- Seats the front ball bearing of a servo motor inside an aluminium casting, and keeps its fit when the motor is 60 K warmer than the shop.
- Datum: the bearing's rear face, forward positive.
- Bearing: 47 mm outside, 14 mm wide, from 0 to 14. It must not move either way.
- Load on it: 522 N radial, 88 N forward.
- Ahead of it some users press in a shaft seal, 47 mm outside and 7 mm wide. The motor's pilot ends at 23.8.
- The rotor, 38.5 mm in diameter, passes through from the front before the bearing seats.
- The casting's hub is 59.5 mm across; potting resin begins 3 mm behind the datum.
- 4,000 a year.

Aluminium would open about 47 · 9e-6 · 60 = 0.025 mm more than the bearing, so the seat is steel. S235 is turned from tube, and the casting is poured round it. The seat is finished only afterwards, so that it runs true with the pilot.

A shoulder of 41 mm bore stops the bearing at the back: 3 mm high, yet 1.25 mm a side clear of the rotor. In front, a groove 49.5 mm across and 1.85 mm wide takes a standard 47 mm retaining ring, which carries the 88 N. Ahead of the groove 7.15 mm of plain seat remain before the end chamfer, enough for the seal.

The outside is 53 mm, which leaves 3 mm of wall at the seat. A groove 4 mm wide and 0.8 mm deep locks the ring in the casting. It ends 1.25 mm short of the retaining-ring groove, so the two never thin the same section.

The model, in FreeCAD:

```python
"""Front bearing ring.

z = 0 is the ring's rear end, 2 mm behind the bearing's rear face; z points forward.
The _AT values count from the motor's mounting face, 21 mm ahead of the bearing's rear face.
"""

import FreeCAD as App
import Part
from FreeCAD import Vector

FRONT_BEARING = (17, 47, 14, 26)
FRONT_BEARING_AT = -21
FRONT_RING_D, FRONT_RING_AT, FRONT_RING_L, FRONT_RING_BORE = 53, -23, 25.5, 41
RING_STOCK = 0.4  # a side: the seats are bored after casting
ANCHOR_W, ANCHOR_DEPTH = 4, 0.8
BORE_CLIP = (49.5, 1.75, 1.85)  # DIN 472 47: groove diameter, thickness, groove width
FRONT_CLIP_AT = FRONT_BEARING_AT + FRONT_BEARING[2]


def section(corners):
    """The half section of a round piece, from corners (diameter, z)."""
    points = [Vector(d / 2, 0, z) for d, z in corners]
    return Part.Face(Part.makePolygon(points + points[:1]))


def ring_outside(diameter, length):
    """The outside of a cast-in bearing ring, with the groove that anchors it."""
    groove, root = (length - ANCHOR_W) / 2, diameter - 2 * ANCHOR_DEPTH
    return [(diameter, 0), (diameter, groove), (root, groove), (root, groove + ANCHOR_W), (diameter, groove + ANCHOR_W), (diameter, length)]


FRONT_RING_SEAT = FRONT_BEARING_AT - FRONT_RING_AT
FRONT_RING_GROOVE = FRONT_CLIP_AT - FRONT_RING_AT
FRONT_RING_ROUGH = [(FRONT_BEARING[1] - 2 * RING_STOCK, FRONT_RING_L), (FRONT_BEARING[1] - 2 * RING_STOCK, FRONT_RING_SEAT + RING_STOCK), (FRONT_RING_BORE, FRONT_RING_SEAT + RING_STOCK)]
FRONT_RING_FINISHED = [(FRONT_BEARING[1] + 1, FRONT_RING_L), (FRONT_BEARING[1], FRONT_RING_L - 0.5), (FRONT_BEARING[1], FRONT_RING_SEAT), (FRONT_RING_BORE, FRONT_RING_SEAT)]
rough = False

groove_d, _, groove_w = BORE_CLIP
profile = section([*ring_outside(FRONT_RING_D, FRONT_RING_L), *(FRONT_RING_ROUGH if rough else FRONT_RING_FINISHED), (FRONT_RING_BORE, 0)])
ring = profile.revolve(Vector(0, 0, 0), Vector(0, 0, 1), 360)
if not rough:
    ring = ring.cut(Part.makeCylinder(groove_d / 2, groove_w, Vector(0, 0, FRONT_RING_GROOVE)))

result = ring
Part.show(result)
```
